An ultrasonic ranger has to stand upright on a shelf at the corner of an exhibit vehicle, where feet and rocks will hit it. This part holds it.

Heights are from the shelf's top. The ranger's board is 24 wide, 54 high and 1.6 thick, with its middle at 31. It has two 3.2 mm holes at that height, 8.5 to each side. Two cans, 16 in diameter and 18 long, stand on its front 15.5 above and below the middle. A socket 9 deep sits on its back, and its lead must get out sideways. The shelf has two holes for M3 screws from below, 15 apart, 9.1 behind the board's front face.

Either can may take 100 N straight back along its axis, and that mustn't bend the board. It should look bright and technical. Indoors, dry. Eight a year.

The upper can decides the strength. At 46.5 mm above the shelf, 100 N bends the foot with about 4.5 N·m. A strip 30 wide and 3 thick then sees 4,500/(30 × 9/6) = 100 MPa, against 193 for 5052-H32. In 2 mm it would be 225 MPa and stay bent. So I use 3 mm, laser-cut, bent to a C and tumbled bright.

The C is 62 high, which leaves 1 mm above and below the board. It is 26 deep, so the flanges just cover the board's edge. The back stands 20 mm behind the board, room for the socket and for its lead to leave at the open sides.

The back has four 3.4 mm holes. Two take the pillars that hold the board. The other two lie straight behind the cans, for buffers that pass a knock to the metal. The foot has two 4.2 mm holes for clinch nuts, since the screws come from below.

CAD program (CadQuery, mm):

```python
"""Ranger bracket. A C that stands on z = 0 with its back at x = 0."""

import cadquery as cq

CLEAR = {2.5: 2.9, 3: 3.4, 4: 4.5}
CLINCH_HOLE = {3: 4.2, 4: 5.4}  # self-clinching nuts
TRANSDUCER_PITCH = 31
RANGER_SCREW_Y = 8.5
CAGE_T = 3
CAGE_R = 4
CAGE_W = 30
CAGE_H = 62
CAGE_DEPTH = 26
CAGE_NUTS = ((15.5, -7.5), (15.5, 7.5))
SIDES = (-1, 1)

RANGER_PILLARS = [(side * RANGER_SCREW_Y, 0) for side in SIDES]
TRANSDUCERS = [(0, side * TRANSDUCER_PITCH / 2) for side in SIDES]  # a buffer behind each takes a knock to the bracket
CAGE_OUT = CAGE_R + CAGE_T

inside = (
    cq.Workplane("XY", origin=(CAGE_T, 0, CAGE_T))
    .box(CAGE_DEPTH - CAGE_T, CAGE_W, CAGE_H - 2 * CAGE_T, centered=(False, True, False))
    .edges("|Y and <X")
    .fillet(CAGE_R)
)

cage = (
    cq.Workplane("XY")
    .box(CAGE_DEPTH, CAGE_W, CAGE_H, centered=(False, True, False))
    .edges("|Y and <X")
    .fillet(CAGE_OUT)
    .cut(inside)
    .edges("|Z and >X")
    .fillet(3)
)
cage = (
    cage.copyWorkplane(cq.Workplane("XY"))
    .pushPoints(CAGE_NUTS)
    .circle(CLINCH_HOLE[3] / 2)
    .cutBlind(CAGE_OUT)
)
cage = (
    cage.copyWorkplane(cq.Workplane("YZ", origin=(0, 0, CAGE_H / 2)))
    .pushPoints(RANGER_PILLARS + TRANSDUCERS)
    .circle(CLEAR[3] / 2)
    .cutBlind(CAGE_OUT)
)

result = cage
```
